Design the end cover through which a 63 mm air cylinder's rods come out; 5,000 a year. The datum is its outer face, on the bore's axis.

- Barrel face at 15 mm, with a seat 64.5 x 3.7 mm and a 0.7 mm lead-in; O-ring 62 x 1.5.
- Piston rod of 15.97 mm on the axis, in a pressed bush 16 x 18 x 10. Its snap-in seal needs a closed groove, 22 x 4.5 mm; the wiper's root is 18 mm.
- Guide rods of 9.97 mm on one diagonal of a 56.5 mm square, in pressed bushes 10 x 12 x 12.
- Screws on the other diagonal: head 15.5 x 7.5, shank 12 x 19.5, at least 12 mm of it in the barrel.
- Cushion ring 54 x 42 x 3 mm, with a snap bead 0.4 high and 0.8 wide; it stops the piston at 19.7 mm with 9.8 kN.
- G1/8 port on top, feeding 10 bar inside the cushion.
- The barrel is 75.2 mm square. Its switch slots, two 29 mm apart in each side and in the bottom, run on through the cover.

Rod, seal and piston must share one axis. The spigot, rod bush seat and seal groove are therefore turned in one chucking, on a slice of 6061-T6 profile that already has the slots. The finished cover is anodised.

The rod bush goes in from the inside, 10 mm deep to a shoulder. Ahead of it lies the seal's closed groove. A 1 mm wall in front of the seal takes the air's thrust, π/4 × (22² − 16²) × 1 = 179 N. Its 18 mm mouth supports the wiper's root.

The guide bushes are pressed from outside into seats 12.5 mm deep, so they end 0.5 mm below the face and outside the pressure chamber.

Here the port's drilling meets solid metal instead of the chamber. A second 5 mm drilling from the inner side joins it, 17.4 mm from the axis and so inside the 42 mm cushion bore. The O-ring groove starts 0.9 mm past the barrel's face, clear of the lead-in.

The part in FreeCAD (millimetres):

```python
"""Front cover."""

import math
import FreeCAD as App
import Part
from FreeCAD import Vector

COVER_T = 15
HOLE_SQUARE = 56.5  # ISO 21287, size TG
CORNER = HOLE_SQUARE / 2
CENTRE = [(0, 0)]
SCREW_CORNERS = [(CORNER, CORNER), (-CORNER, -CORNER)]
OTHER_CORNERS = [(-CORNER, CORNER), (CORNER, -CORNER)]
EDGE = 0.3  # chamfer at the mouth of a hole
SEAT_EDGE = 0.15  # the same on the covers' outer faces
LEAD_ANGLE = 30  # lead-in for seals
LEAD_SLOPE = math.tan(math.radians(LEAD_ANGLE))
DRILL_POINT = 140
BODY = 75.5
FLANK_R = 19  # the sides curve in from the level of the corner holes
CORNER_R = 1.5
COVER_EDGE = 0.2
SLOT_PITCH = 29  # T-slots for type 8 position switches
SLOT_MOUTH = 5.4
SLOT_W = 6.6
SLOT_DEPTH = 5
SLOT_LIP = 1.5
SLOT_FLOOR_R = 0.7
SLOT_LIP_R = 0.25
COVER_SEAT_D = 64.5  # H8, a step at each end of the bore: it takes a cover's spigot, and the piston seal passes it freely
G1_8 = (9.73, 0.907, 8.8)  # ISO 228 G1/8
SPIGOT_D = COVER_SEAT_D - 0.05
SPIGOT_L = 3.7  # puts the whole O-ring groove past the barrel's lead-in
SPIGOT_LEAD = 0.3
SPIGOT_LAND = 0.8  # ahead of the O-ring groove
SPIGOT_END = COVER_T + SPIGOT_L
ORING_GROOVE_W = 2
ORING_GLAND = 1.17  # squeezes the cord by 22%
ORING_GROOVE_D = COVER_SEAT_D - 2 * ORING_GLAND
CUSHION_SEAT_DEPTH = 2
SNAP_GROOVE_D = 55
SNAP_GROOVE_W = 1
HEAD_SEAT_D = 16.5
HEAD_SEAT_DEPTH = 8
SHANK_HOLE_D = 12.3
PORT_X = -11.5  # seen from the cover's inner face
PORT_Z = 8.2  # from the cover's outer face
PORT_MOUTH_D = 10.2
PORT_TAP_L = 8
PORT_DRILL_L = 10
AIRWAY_D = 5
AIRWAY_Y = 13  # where the port's drilling turns into the chamber
AIRWAY_L = BODY / 2 - AIRWAY_Y + AIRWAY_D / 2
ROD_D = 16
GUIDE_D = 10
BUSH_WALL = 1  # ISO 3547 wrapped bushes
BUSH_ANGLE = 20  # of the chamfers on a bush and on the rod bush's seat
BUSH_SLOPE = math.tan(math.radians(BUSH_ANGLE))
SEAT_LEAD = 1
ROD_SEAT_D = ROD_D + 2 * BUSH_WALL  # H7
GUIDE_SEAT_D = GUIDE_D + 2 * BUSH_WALL  # H7
ROD_BUSH_L = 10
GUIDE_SEAT_DEPTH = 12.5
ROD_HOLE_D = 16.5
GUIDE_HOLE_D = 10.5
GLAND_D = 22  # H10, the closed groove of the rod seal
GLAND_W = 4.5
GLAND_WALL = 1  # ahead of the groove: it backs the seal's heel and takes the air's thrust
GLAND_MOUTH_D = 18  # H8, fits the wiper's root, so that the wiper stays on the rod under pressure
GLAND_DEPTH = GLAND_WALL + GLAND_W
CUSHION_OD = 54
CUSHION_SEAT = SPIGOT_END - CUSHION_SEAT_DEPTH


def outline():
    """Outside of the section: flat on top and below, with sides that curve in toward the corners."""
    half = BODY / 2
    flank_x = half - FLANK_R
    corner_y = half - CORNER_R
    corner_x = flank_x + math.sqrt((FLANK_R - CORNER_R) ** 2 - (corner_y - CORNER) ** 2)
    turn = math.atan2(corner_y - CORNER, corner_x - flank_x)  # where the flank meets the rounded corner

    edges = []
    for s in (1, -1):
        edges.append(Part.LineSegment(Vector(s * half, -CORNER, 0), Vector(s * half, CORNER, 0)).toShape())
        edges.append(Part.LineSegment(Vector(-corner_x, s * half, 0), Vector(corner_x, s * half, 0)).toShape())
    for sx, sy in ((1, 1), (-1, 1), (-1, -1), (1, -1)):
        for x, y, r, start, end in ((flank_x, CORNER, FLANK_R, 0, turn),
                                    (corner_x, corner_y, CORNER_R, turn, math.pi / 2)):
            points = [Vector(sx * (x + r * math.cos(a)), sy * (y + r * math.sin(a)), 0)
                      for a in (start, (start + end) / 2, end)]
            edges.append(Part.Arc(*points).toShape())
    return Part.Face(Part.Wire(Part.sortEdges(edges)[0]))


def switch_slot(length):
    """One undercut slot, in a face that looks along +x at x = 0."""
    slot = Part.makeBox(SLOT_DEPTH - SLOT_LIP, SLOT_W, length, Vector(-SLOT_DEPTH, -SLOT_W / 2, 0))
    floor_edges = [e for e in slot.Edges
                   if abs(e.CenterOfMass.x + SLOT_DEPTH) < 0.01 and abs(e.CenterOfMass.z - length / 2) < 0.01]
    slot = slot.makeFillet(SLOT_FLOOR_R, floor_edges)
    mouth = Part.makeBox(SLOT_DEPTH, SLOT_MOUTH, length, Vector(-SLOT_DEPTH / 2, -SLOT_MOUTH / 2, 0))
    return slot.fuse(mouth).removeSplitter()


def section(length):
    """The outline, with two switch slots in each side and two in the bottom."""
    slot = switch_slot(length)
    slots = [slot.translated(Vector(BODY / 2, y, 0)).rotated(Vector(0, 0, 0), Vector(0, 0, 1), angle)
             for angle in (180, 270, 0) for y in (-SLOT_PITCH / 2, SLOT_PITCH / 2)]
    profile = outline().extrude(Vector(0, 0, length)).cut(slots).removeSplitter()
    lip_edges = []
    for e in profile.Edges:
        c = e.CenterOfMass
        upright = abs(c.z - length / 2) < 0.01
        near_face = max(abs(c.x), abs(c.y)) > BODY / 2 - SLOT_LIP - 0.01
        if upright and near_face and min(abs(c.x), abs(c.y)) < SLOT_PITCH / 2 + SLOT_W:
            lip_edges.append(e)
    return profile.makeFillet(SLOT_LIP_R, lip_edges)


def slice_of_profile(length, edge):
    """A length of the solid section, with its outside edge broken at the first end."""
    piece = outline().extrude(Vector(0, 0, length))
    piece = piece.makeChamfer(edge, [e for e in piece.Edges if e.CenterOfMass.z < 0.01])
    return piece.common(section(length)).removeSplitter()


def revolved(*points):
    """A round piece, from the (radius, height) points of half its section."""
    corners = [Vector(r, 0, z) for r, z in points]
    half = Part.Face(Part.makePolygon(corners + corners[:1]))
    return half.revolve(Vector(0, 0, 0), Vector(0, 0, 1), 360)


def from_above(tool, z, places=CENTRE):
    return [tool.translated(Vector(x, y, z)) for x, y in places]


def from_below(tool, z, places=CENTRE):
    return from_above(tool.rotated(Vector(0, 0, 0), Vector(1, 0, 0), 180), z, places)


def through(d, places=CENTRE):
    """Holes right through the cover."""
    return from_above(Part.makeCylinder(d / 2, SPIGOT_END + 2), -1, places)


def drilled(d, depth):
    """A blind hole with the drill's point, from z = 0 downward."""
    point = d / 2 / math.tan(math.radians(DRILL_POINT / 2))
    return revolved((0, 0), (d / 2, 0), (d / 2, -depth), (0, -depth - point))


def recess(d, depth, edge, slope=1):
    """A flat-bottomed seat with a chamfered mouth, from z = 0 downward."""
    return revolved((0, 0), (d / 2 + edge * slope, 0), (d / 2, -edge), (d / 2, -depth), (0, -depth))


def cover_blank():
    """What both covers share. The outer face is z = 0 and the port looks along +y."""
    r, groove, flank = SPIGOT_D / 2, ORING_GROOVE_D / 2, SPIGOT_END - SPIGOT_LAND
    cover = slice_of_profile(COVER_T, COVER_EDGE)
    # Spigot with its O-ring groove
    spigot = revolved((0, COVER_T), (r, COVER_T), (r, flank - ORING_GROOVE_W), (groove, flank - ORING_GROOVE_W), (groove, flank), (r, flank),
                      (r, SPIGOT_END - SPIGOT_LEAD), (r - SPIGOT_LEAD * LEAD_SLOPE, SPIGOT_END), (0, SPIGOT_END))
    cover = cover.fuse(spigot).removeSplitter()
    # Cushion seat with its snap groove
    cover = cover.cut(from_above(recess(CUSHION_OD, CUSHION_SEAT_DEPTH, EDGE), SPIGOT_END))
    cover = cover.cut(Part.makeCylinder(SNAP_GROOVE_D / 2, SNAP_GROOVE_W, Vector(0, 0, CUSHION_SEAT)))
    # Seats of the flange screws
    cover = cover.cut(from_below(recess(HEAD_SEAT_D, HEAD_SEAT_DEPTH, SEAT_EDGE), 0, SCREW_CORNERS))
    cover = cover.cut(through(SHANK_HOLE_D, SCREW_CORNERS))
    # G1/8 port, and the drilling below it
    port = App.Placement(Vector(PORT_X, BODY / 2, PORT_Z), App.Rotation(Vector(1, 0, 0), -90)).toMatrix()
    for tool in (recess(G1_8[0], PORT_TAP_L, (PORT_MOUTH_D - G1_8[0]) / 2),
                 drilled(G1_8[2], PORT_DRILL_L),
                 drilled(AIRWAY_D, AIRWAY_L)):
        cover = cover.cut(tool.transformed(port))
    return cover.removeSplitter()


cover = cover_blank()
# Rod bush seat
cover = cover.cut(from_above(recess(ROD_SEAT_D, ROD_BUSH_L, SEAT_LEAD, BUSH_SLOPE), CUSHION_SEAT))
cover = cover.cut(through(ROD_HOLE_D))
# Closed groove of the rod seal, and its mouth
cover = cover.cut(Part.makeCylinder(GLAND_D / 2, GLAND_W, Vector(0, 0, GLAND_WALL)))
cover = cover.cut(from_below(recess(GLAND_MOUTH_D, GLAND_DEPTH, EDGE, LEAD_SLOPE), 0))
# Guide bush seats; their lead-in has the 30 degrees of a stock countersink
cover = cover.cut(from_below(recess(GUIDE_SEAT_D, GUIDE_SEAT_DEPTH, SEAT_LEAD, LEAD_SLOPE), 0, OTHER_CORNERS))
cover = cover.cut(through(GUIDE_HOLE_D, OTHER_CORNERS))
# Airway from the port's drilling into the chamber
cover = cover.cut(from_above(drilled(AIRWAY_D, CUSHION_SEAT - PORT_Z), CUSHION_SEAT, [(PORT_X, AIRWAY_Y)]))

result = cover.removeSplitter()
Part.show(result)
```
